The left side panel of a delivery robot rests on a flat metal frame under the roof, located by two pins. Design the piece that links panel and pins.

- Datum: the line through both pins, on the frame's top face.
- Pins: 4 mm across, 12 long, 310 mm apart, pointing down into slots in the 2.3 mm frame.
- Panel above: its inner face is about 22 mm over the datum line, and slopes down outward at about 37°.
- Inboard, a foam kerb 10 mm high begins 7 mm from the line and must stay untouched.
- Load: someone leans on the roof's edge with 200 N, downward or sideways; one pin may take the whole sideways push.
- Yearly need: 60. Sun-warmed, mostly dry.

Two separate blocks would put a leaning person's weight on two spots of a thin panel. One rib 334 mm long carries it to the frame along its whole length, and also keeps the pins at their distance.

It is 13 mm wide, which leaves 0.5 mm to the kerb. The underside is flat on the frame. The top follows the panel's inner curve, so the adhesive has the full width and length to hold on.

Each pin is bonded 7 mm deep in a 4.1 mm hole, 12 mm from the rib's end, and stands out by 5 mm, through the frame. A sideways push of 200 N on one pin presses the hole with 200 / (4 × 7) = 7 MPa on average. Because the frame holds the pin below the hole, it is about 35 at the mouth, close to what ASA bears, so it is to be tested. The rib is printed on its underside, so the curved top needs no support.

The model, in build123d:

```python
"""Left flank rib, drawn where it sits in the robot: x points outward, y to the tail, and z up from the ground.

The datum, the line through both pins on the frame's top face, lies at x = 220, z = 688.28.
"""

import functools
import math
from itertools import accumulate, pairwise
from build123d import *

SHEET = 2.28
DOWEL_HOLE, PEG_SUNK = 4.1, 7  # for 4 mm dowels, bonded in
WALL = 3
CREASE, HALF_WIDTH = 198, 243  # where the crowned middle meets the sides, and the flat of the sides
SEAM_Z = 237
FOLD_Z, TUCK, TUMBLE = 407, 1.5, -1  # the sides lean in by these angles below and above this height
ROLL_SLOPE = 1.9  # how steeply a side leaves the crease, against its mean slope
OUTLINE = [
    (-375, 200, 38, 140), (-380, 300, 38, 142), (-379, 400, 37, 145), (-371, 480, 32, 145),
    (-351, 547, 28, 135), (-320, 600, 25, 119), (-282, 645, 21, 99), (-231, 685, 16, 76),
    (-174, 712, 12, 57), (-100, 727, 10, 47), (0, 729, 10, 46), (150, 728, 10, 46),
    (280, 726, 10, 45), (338, 723, 10, 44), (380, 706, 10, 43), (397, 665, 11, 44),
    (399, 610, 12, 48), (397, 520, 12, 52), (392, 400, 12, 54), (385, 290, 12, 54), (372, 200, 12, 54),
]
CAMERA_Z = 617
TOP_Z = 686
LUG_X = 220
FLANK_PEG_Y = (-20, 290)


def level(z):
    """Sketch plane with (x, y); it extrudes upward."""
    return Plane.XY.offset(z)


def bosses(plane, points, d, height, mode=Mode.ADD):
    with BuildSketch(plane) as circles:
        with Locations(*points):
            Circle(d / 2)
    extrude(circles.sketch, amount=height, dir=plane.z_dir, mode=mode)


def holes(plane, points, d, depth):
    bosses(plane, points, d, depth, Mode.SUBTRACT)


def pads(plane, points, size, height, radius=0, mode=Mode.ADD):
    with BuildSketch(plane) as rectangles:
        with Locations(*points):
            if radius:
                RectangleRounded(*size, radius)
            else:
                Rectangle(*size)
    extrude(rectangles.sketch, amount=height, dir=plane.z_dir, mode=mode)


RUN = [0, *accumulate(math.dist(a[:2], b[:2]) for a, b in pairwise(OUTLINE))]


@functools.cache
def crease_normals():
    crease = Edge.make_spline([Vector(0, y, z) for y, z, *_ in OUTLINE], parameters=RUN)
    return [Vector(1, 0, 0).cross(crease.tangent_at((0, y, z))) for y, z, *_ in OUTLINE]


def side_view(x, offsets, foot):
    """The crease, moved outward row by row and closed at the height foot."""
    points = [Vector(x, y, z) + normal * by for (y, z, *_), normal, by in zip(OUTLINE, crease_normals(), offsets)]
    chin, tail = points[0], points[-1]
    below = Wire.make_polygon([tail, (x, tail.Y, foot), (x, chin.Y, foot), chin], close=False)
    return Wire([Edge.make_spline(points, parameters=RUN), *below.edges()])


def rolled(u):
    """How far a side has come out, from the crease (0) to its flat (1)."""
    return ROLL_SLOPE * u - (ROLL_SLOPE - 1) * u * u


def on_flank(side, y, z):
    """The plane of a side's flat at that place, with z outward and x level."""
    lean = math.radians(TUMBLE if z > FOLD_Z else TUCK)
    x = HALF_WIDTH + (z - FOLD_Z) * math.tan(lean)
    return Plane((side * x, y, z), x_dir=(0, side, 0), z_dir=(side * math.cos(lean), 0, -math.sin(lean)))


@functools.cache
def side_body(depth=0):
    """The left side as one solid, this deep under the skin."""
    rise = HALF_WIDTH - CREASE

    def section(u):
        slope = ROLL_SLOPE - 2 * (ROLL_SLOPE - 1) * u
        sunk = depth / math.hypot(1, slope)
        offsets = [-roll * u - (depth * math.hypot(roll, rise * slope) - sunk * roll) / (rise * slope) for *_, roll in OUTLINE]
        return side_view(CREASE + (rise + 0.2) * rolled(u) - sunk, offsets, 170 - depth)

    body = Solid.make_loft([section(u) for u in (-0.12, 0.16, 0.44, 0.72, 1)])
    for z in (SEAM_Z, CAMERA_Z):
        body = body.split(on_flank(1, 0, z).offset(-depth), Keep.BOTTOM)
    return body


def keep_layer(body, outer, inner=None):
    """Keeps what lies between two depths under the skin."""
    add(body(outer), mode=Mode.INTERSECT)
    if inner is not None:
        add(body(inner), mode=Mode.SUBTRACT)


@functools.cache
def make_left_flank_rib():
    """The side rests on the top frame through this rib, and two pins in it keep it in place."""
    front, rear = FLANK_PEG_Y
    with BuildPart() as rib:
        pads(level(TOP_Z + SHEET), [(LUG_X, (front + rear) / 2)], (13, rear - front + 24), 40)
        keep_layer(side_body, WALL)
        holes(level(TOP_Z + SHEET), [(LUG_X, y) for y in FLANK_PEG_Y], DOWEL_HOLE, PEG_SUNK)
    return rib.part


result = make_left_flank_rib()
```
